The rear half of a round robot's base needs a cover that staff can take off to reach the battery.

Datum: floor level at the robot's centre; y rearward.
- Bottom plate: radius 243 mm, between 83 and 88 mm high. The cover hangs on its rim and slides on from behind.
- Shell above: radius 250 mm, lower edge at 301 mm; finish flush, with a 1 mm seam.
- Front half: meets at y 0, radius 250, its inner side rebated for a lap. One M4 screw each side, at y −8 and 44 mm high, must hold both halves. It runs into a nut on a bracket under the bottom plate, whose outer face stands at x ±246.4.
- On the rear centre line: M5 charging studs at 109 and 136 mm, a 16 mm sensor at 215 mm, all on a flat at y 248.5. A 3 mm pinhole lies 55 mm to the left of that line, seen from behind, at 155 mm high.
- Docking push: up to 120 N on the studs.
- Casters sweep to radius 245 mm, up to 65 mm high.
- Stay 25 mm off the floor. 1,000 a year.

A half round is open toward the front, so it moulds in a simple two-plate tool with no slides. I use ABS with a 3 mm wall. That puts the inner face at 247 mm, 2 mm outside the casters' sweep. The lower edge is at 36 mm.

Four pairs of drafted prongs grip the plate's rim over at least 8 mm. The upper prong rests on the plate and the lower one passes under it, so the cover hangs without screws at the back. At each seam a 1.3 mm tongue laps 5.5 mm behind the front half, and a lower ear runs 15 mm forward to catch the shared screw. Those two screw holes lie across the mould's pull and are drilled afterwards.

A flange along the top closes the seam and falls outward, so spills drain off. Its top falls from 300.5 mm to 300 mm at the outer face, which leaves the 1 mm seam under the shell; a flange 0.5 mm lower would show a seam of 1.5 mm. Its inner edge still passes 0.5 mm under the shell as the cover slides on. I ask the front half's designer to raise that half's flange by 0.5 mm too, so that the two stand level where they meet. The studs and sensor sit in a shallow flat recess that keeps the full wall. Its stiffness under the docking push needs a test.

CAD program (CadQuery, mm):

```python
"""Rear skirt."""

import math
import cadquery as cq

BASE_R = 250
WALL = 3  # all shells
GAP = 0.5  # seams between shells
SKIRT_Z = 36
WAIST_Z = 300
FLANGE_R = 240  # the flange closes the seam under the shell above and falls outward; nothing has to fit on it
LAP, LAP_T = 6, 1.3  # tongues that lap behind a seam
DOCK_PANEL, DOCK_Z, DOCK_Y = (32, 152), 156, 248.5
CONTACT_ZS, BEACON_Z = (109, 136), 215
PINHOLE_D, PINHOLE_Z, REAR_PINHOLE_X = 3, 155, 55
PLATE_T = 5
PLATE_R = 243
PLATE_Z = 83
PLATE_TOP = PLATE_Z + PLATE_T
FORK_XS, FORK_W, FORK_REACH = (-205, -62, 62, 205), 18, 8  # each skirt slides on to the bottom plate's rim
SIDE_SCREW_Y = -8
SIDE_SCREW_Z = 44
EAR_X, EAR_L, EAR_H = 246.4, 15, 13  # the rear skirt's ear under that screw


def tab(point, size, length, draft):
    """A drafted tongue or rib that starts with size (level, upright) and narrows towards the front."""
    return cq.Workplane("XZ", origin=point).rect(*size).extrude(length, taper=draft)


def drum(r, low, high):
    return cq.Workplane("XY", origin=(0, 0, low)).circle(r).extrude(high - low)


def bore(points, y, d, depth):
    """Plain holes that start at points (x, z) and run towards the front."""
    return cq.Workplane("XZ", origin=(0, y, 0)).pushPoints(points).circle(d / 2).extrude(depth)


def dock_recess(t):
    """The drafted recess with round ends for the dock panel, grown by t."""
    length = 10
    flare = length * math.tan(math.radians(5))
    width, height = DOCK_PANEL
    return (
        cq.Workplane("XZ", origin=(0, DOCK_Y - t, DOCK_Z))
        .slot2D(height + 2 * t, width + 2 * t, 90)
        .workplane(offset=-length)
        .slot2D(height + 2 * (t + flare), width + 2 * (t + flare), 90)
        .loft()
    )


def fork(x):
    """Two drafted prongs with lead-ins: the upper rests on the bottom plate's rim, the lower passes under it."""
    slope = math.tan(math.radians(0.6))
    near, far = (math.sqrt(PLATE_R ** 2 - (abs(x) + s * FORK_W / 2) ** 2) for s in (1, -1))
    tip, prongs = near - FORK_REACH, []
    for s, face in ((1, PLATE_TOP), (-1, PLATE_Z - 0.3)):
        sections = []
        for y, lead_in in ((tip, 1), (tip + 3, 0), (far + 15, 0)):
            inner, outer = slope * (far - y) + lead_in, 2.4 + slope * (y - tip)
            sections.append(
                cq.Workplane("XZ", origin=(x, y, face + s * (inner + outer) / 2))
                .rect(FORK_W + 2 * slope * (y - far), outer - inner)
                .val()
            )
        prong = cq.Workplane(obj=cq.Solid.makeLoft(sections, True))
        prongs.append(prong.intersect(drum(BASE_R - 1, SKIRT_Z, WAIST_Z)))
    return prongs


# The round wall, with the dock panel's recess
inside = drum(BASE_R - WALL, SKIRT_Z - 5, WAIST_Z + 5).cut(dock_recess(WALL))
skirt = drum(BASE_R, SKIRT_Z, WAIST_Z - 1).cut(dock_recess(0)).cut(inside)

# its top ends at WAIST_Z on the outer face, 1 mm under the shell above
flange = (
    cq.Workplane("XZ")
    .polyline([
        (FLANGE_R, WAIST_Z + 0.5),
        (FLANGE_R, WAIST_Z - 1.3),
        (BASE_R, WAIST_Z + 0.5 - WALL),
        (BASE_R, WAIST_Z),
    ])
    .close()
    .revolve(360, (0, 0, 0), (0, 1, 0))
)
skirt = skirt.union(flange)

for x in FORK_XS:
    for prong in fork(x):
        skirt = skirt.union(prong)

# The rear half
skirt = skirt.intersect(
    cq.Workplane("XY", origin=(0, GAP / 2, 0)).box(600, 300 - GAP / 2, 400, centered=(True, False, False))
)

# The tongue and ear at each side seam
lap_outer = BASE_R - WALL + LAP_T
for s in (1, -1):
    for x, z, high, length in (
        (BASE_R - WALL, (SKIRT_Z + WAIST_Z - WALL) / 2, WAIST_Z - SKIRT_Z - WALL - 2, LAP),
        (EAR_X, SIDE_SCREW_Z, EAR_H, EAR_L),
    ):
        skirt = skirt.union(tab((s * (x + lap_outer) / 2, GAP / 2, z), (lap_outer - x, high), length, 0.6))
    # each ear runs out into the wall
    skirt = skirt.union(tab((s * (EAR_X + 0.6), 24, SIDE_SCREW_Z), (1.7, EAR_H + 0.5), 24 - GAP / 2, 0.6))

skirt = (
    skirt
    .cut(bore([(0, BEACON_Z)], DOCK_Y, 16.2, WALL))
    .cut(bore([(0, z) for z in CONTACT_ZS], DOCK_Y, 5.5, WALL))
    .cut(bore([(REAR_PINHOLE_X, PINHOLE_Z)], BASE_R, PINHOLE_D, 4 * WALL))
)

# The side screws' holes, through both ears
d = 4.5
side_holes = cq.Workplane("YZ", origin=(0, SIDE_SCREW_Y, SIDE_SCREW_Z)).circle(d / 2).extrude(BASE_R, both=True)

result = skirt.cut(side_holes)
```
